- Job: the vertical pivot on which a drone's arm folds through 110° by hand for transport.
- Datum: top face of the fork. The fork is 60 mm high, with a 38.2 mm gap at mid-height and 8.00 mm bores in both lugs.
- In the gap sits a 38 mm tongue with two bronze bushes, bore 8 mm, each 12 mm long and flush with the tongue's top and bottom.
- Load at full throttle: 140 N m, which pushes one lug and pulls the other along the arm. A second pin takes the same again.
- It goes in from above, must not fall out in flight, and must come out for a change of bushes.
- Used outdoors. 40 a year.

Bending decides the material. The lugs' middles are 49 mm apart, so each pushes with 140 / 0.049 = 2.9 kN. The nearest bush's middle is 11.6 mm away, which gives at most 33 N m, or about 670 MPa on an 8 mm pin. Load spread along lug and bush lowers that, but mild steel is still out. I use 42CrMo4 bought heat-treated at 30 HRC. Shear is only 57 MPa.

It is a plain turned pin. The shank is 7.96 mm, 0.04 under the bores, so it turns freely without rattling. A 13 x 2 mm head rests on the fork. The shank is 64 mm long, and a groove 0.8 mm wide and 6 mm in diameter starts 0.2 mm below the lower lug for a standard clip, outside the loaded length. A 0.5 mm chamfer leads it through the bushes, and nickel plating keeps off rust.

The model, in CadQuery:

```python
"""Hinge pin."""

import cadquery as cq

FOLD_H = 60
PIN_D, PIN_PLAY, PIN_HEAD = 8, 0.04, (13, 2)
CLIP_GROOVE = (6, 0.8)  # DIN 6799 size 6

PIN_LENGTH = FOLD_H + 4
PIN_GROOVE_Z = -FOLD_H - 0.2
PIN_PROFILE = [(PIN_D - 1, -PIN_LENGTH), (PIN_D - PIN_PLAY, 0.5 - PIN_LENGTH), (PIN_D - PIN_PLAY, 0), (PIN_HEAD[0], 0), (PIN_HEAD[0], PIN_HEAD[1])]

pin = (
    cq.Workplane("XZ")
    .polyline([(d / 2, z) for d, z in [(0, -PIN_LENGTH), *PIN_PROFILE, (0, PIN_HEAD[1])]])
    .close()
    .revolve(360, (0, 0, 0), (0, 1, 0))
)

groove = (
    cq.Workplane("XY", origin=(0, 0, PIN_GROOVE_Z - CLIP_GROOVE[1]))
    .circle((PIN_D + 1) / 2)
    .circle(CLIP_GROOVE[0] / 2)
    .extrude(CLIP_GROOVE[1])
)

result = pin.cut(groove)
```
